We need a loose shelf for the inside of a small safe, to carry A4 papers and valuables up to 100 N in all. The owner must be able to lift it off.

Measure from the middle of the cabinet's width, its front face and its underside. Two ledges carry the shelf: tops at z = 159, inner edges at x = ±164.5, each 24 mm wide and running from y = 53 to 289. The side walls are at x = ±188.5 and the back wall at y = 303. The inside of the shut door reaches back to y = 60. The shelf has to stay centred on its ledges by itself.

It goes in through the front before the door is hung, by an opening 329 mm wide and 243 mm high. The room is dry. Yearly need: 20,000.

A sheet 354 mm wide rests 12.5 mm on each ledge, and still goes in when tilted: at 22.5 degrees it spans 354 x cos 22.5° = 327 mm of the 329 mm opening. Its 238 mm of depth takes A4 crosswise and keeps clear of door and back.

The material is 1 mm DC01 steel, laser-cut, folded twice and powder-coated. Flat, it would not do: 100 N in mid-span gives 8,200 N mm, and a plain 1 mm sheet of this depth would see about 207 MPa, above a yield of 140. Two lips, 16 mm deep at front and rear, bring that to about 96 MPa even if they carry everything alone.

The lips are 327 mm long and hang between the ledges with 1 mm to spare at each end, which keeps the shelf centred without any fastening.

CAD program (OpenSCAD, mm):

```openscad
// Shelf. Its lips hang between the ledges, and keep it in the middle.
//
// The origin is the middle of its top face, which lies at x = 0, y = 181, z = 160 in the cabinet; the axes run the same way.

$fn = 96;

WIDTH = 381;
SHEET = 2; // the cabinet's wall
SHELF_W = 354;
SHELF_D = 238;
SHELF_LIP = 16;
SHELF_T = 1; // also the inside radius of its bends
RAIL_W = 24;

eps = 0.01;

// A block along x, from the foot of the lips up to top, with its long top edges rounded.
module block(length, depth, top, radius, foot = -SHELF_LIP) {
    rotate([90, 0, 90])
        linear_extrude(length, center = true)
            hull() {
                translate([-depth / 2, foot])
                    square([depth, top - radius - foot]);
                for (side = [-1, 1])
                    translate([side * (depth / 2 - radius), top - radius])
                        circle(radius);
            }
}

length = WIDTH - 2 * (SHEET + RAIL_W + 1);

module folded() {
    difference() {
        block(length, SHELF_D, 0, 2 * SHELF_T);
        block(length + 2 * eps, SHELF_D - 2 * SHELF_T, -SHELF_T, SHELF_T, foot = -SHELF_LIP - eps);
    }
}

module plate() {
    translate([0, 0, -SHELF_T])
        linear_extrude(SHELF_T)
            offset(r = 3) offset(delta = -3)
                square([SHELF_W, SHELF_D - 6 * SHELF_T], center = true);
}

union() {
    folded();
    plate();
}
```
